- Job: connect the rod of a toy's air cylinder to the axle on which two grab jaws swing. The datum is the axle's axis.
- Rod: steel, 4.0 mm, pointing away from the axle at a right angle. Its end lies 3.4 mm from the datum. The first 3 mm is knurled at 3.0 mm diameter, and a 1 mm cone follows.
- Axle: a 4.7 mm cross that turns freely in the part. The system's pins must fit too; their lips are 5.3 mm across and 0.8 mm thick, and their collars, 6.0 mm across, go 0.7 mm into the hole.
- Room: spacers on the axle stand 8.2 mm apart, one on each side. With the rod drawn in, the cylinder's cap comes to 8.0 mm from the datum.
- Load: 40 N of push and 36 N of pull along the rod, 10,000 times. The rod must never come out in a child's hands.
- Number: 200,000 a year, for indoor use.

The rod must stay in for good, so the eye is injection moulded in ABS round its knurled end. The plastic fills the knurl, and no glue or later pressing is needed.

The eye is 7.4 mm across and 7.8 mm wide, which leaves 0.2 mm to each spacer. Its hole is 4.9 mm, 0.2 mm over the axle, with 6.2 × 0.8 mm counterbores for the pins' lips and collars. Hole and outside are drafted both ways from the middle, where the mould parts.

A 5 mm neck surrounds the rod as far as 7.4 mm from the datum. It covers the whole knurl and the cone and stops 0.6 mm short of the cap. Round the knurl it is 1 mm thick, a ring of 12.6 mm², so 36 N of pull gives 2.9 MPa. The knurl's surface, π × 3 × 3 = 28 mm², sees 1.3 MPa in shear. A child may pull harder: the 90 N of the tension test in EN 71-1 gives 7.2 MPa in the ring and 3.2 MPa at the knurl, where ABS bears about 40 MPa in tension and 20 MPa in shear. Between axle hole and rod end there is 0.95 mm of plastic.

The part in FreeCAD (millimetres):

```python
"""Rod eye. An eye about Z, moulded onto the end of the rod, which lies along X."""

from math import radians, tan
import FreeCAD as App
import Part
from FreeCAD import Vector

PITCH = 8.0
PLAY = 0.1  # each side of a brick stands back from the grid
WIDTH = PITCH - 2 * PLAY
DRAFT = 0.6  # degrees on high walls
LEAD_IN = 0.3
HOLE_D = 4.9
COUNTERBORE_D, COUNTERBORE_H = 6.2, 0.8
BUSH_D = 7.4
EYE_D = 7.8
ROD_D = 4.0
ROD_END_D, ROD_END_L, ROD_CONE = 3.0, 3.0, 1.0
ROD_EYE_NECK_D, ROD_EYE_FLOOR = 5.0, 3.4
ORIGIN = Vector(0, 0, 0)
ALONG_X = Vector(1, 0, 0)
UP, DOWN = Vector(0, 0, 1), Vector(0, 0, -1)


def lean(height, angle=DRAFT):
    """What a wall of that height loses to the draft."""
    return height * tan(radians(angle))


def pin_hole(width=WIDTH):
    """The room of a pin hole with both counterbores, along Z; drafted from its middle where the mould's halves form it."""
    r, wide, face = HOLE_D / 2, COUNTERBORE_D / 2, width / 2 + PLAY
    step = width / 2 - COUNTERBORE_H
    parts = []
    for way in (UP, DOWN):
        parts.append(Part.makeCone(r, r + lean(step), step, ORIGIN, way))
        parts.append(Part.makeCone(wide, wide + lean(face - step), face - step, way * step, way))
    return parts[0].multiFuse(parts[1:])


def eye(d=EYE_D):
    """A round eye one brick wide, drafted both ways from its middle."""
    r, face = d / 2, WIDTH / 2
    upper, lower = [Part.makeCone(r, r - lean(face), face, ORIGIN, way) for way in (UP, DOWN)]
    return upper.fuse(lower)


def rod_end(x):
    """The end of the rod, from x on: it is stepped down, so that the knurl passes the cylinder's rod seal without touching it. The knurl isn't drawn"""
    r = ROD_END_D / 2
    tip = Part.makeCone(r - LEAD_IN, r, LEAD_IN, Vector(x, 0, 0), ALONG_X)
    shank = Part.makeCylinder(r, ROD_END_L - LEAD_IN, Vector(x + LEAD_IN, 0, 0), ALONG_X)
    cone = Part.makeCone(r, ROD_D / 2, ROD_CONE, Vector(x + ROD_END_L, 0, 0), ALONG_X)
    return tip.multiFuse([shank, cone])


neck = Part.makeCylinder(ROD_EYE_NECK_D / 2, ROD_EYE_FLOOR + ROD_END_L + ROD_CONE, ORIGIN, ALONG_X)
piece = eye(BUSH_D).fuse(neck)
piece = piece.cut(pin_hole())
piece = piece.cut(rod_end(ROD_EYE_FLOOR))

result = piece.removeSplitter()
Part.show(result)
```
